- Keeps a solenoid's armature from sticking to the pole face by leftover magnetism after the current stops.
- Datum: the armature's front face. With the spool at centre, the pole face is 2.7 mm in front of it. The armature must stop after 2.6 mm.
- A push pin is pressed into the middle of the armature: a 3.53 mm spigot, then a 5 mm shoulder.
- The pole face is flat from 6 to 16 mm diameter.
- Two oil slots in the armature begin 5.9 mm from the axis and must stay open.
- Closing force: at most 210 N, with an impact at each shift. If the spool sticks, the pin's shoulder presses back with as much.
- Immersed in mineral oil at up to 160 bar.
- Yearly need: 40,000.

The armature should stop 0.1 mm short of the pole, and whatever fills that gap must not be magnetic. A 0.1 mm brass ring does both: C260 is non-magnetic, and strip of that thickness is pierced and blanked at one stroke.

The 4 mm hole passes over the 3.53 mm spigot, and the pin's 5 mm shoulder clamps the rim round it. The shim therefore needs no glue or recess.

Its outside is 11 mm. Even pushed fully to one side, by 0.24 mm, it stays about 0.2 mm clear of the oil slots. A ring as wide as the armature would cover them.

It meets the pole between 6 and 11 mm diameter, which is 67 mm². At 210 N the pressure is 210 / 67 = 3.1 MPa. Under the pin's shoulder, between 4 and 5 mm diameter, it is 210 / 7.1 = 30 MPa, still low for brass. Wear from repeated impact is still to be tested.

The part in build123d (millimetres):

```python
"""Shim."""

from build123d import *

SHIM_D, SHIM_HOLE, SHIM_T = 11, 4, 0.1  # held on the armature by the push pin's shoulder, clear of the oil slots
UP = (Align.CENTER, Align.CENTER, Align.MIN)
CUT = Mode.SUBTRACT


def rod(d, z0, z1, mode=Mode.ADD):
    """A round step about z, at the current locations."""
    with Locations((0, 0, z0)):
        Cylinder(d / 2, z1 - z0, align=UP, mode=mode)


outside = SHIM_D
inside = SHIM_HOLE
length = SHIM_T

with BuildPart() as sleeve:
    rod(outside, 0, length)
    rod(inside, 0, length, CUT)

result = sleeve.part
```
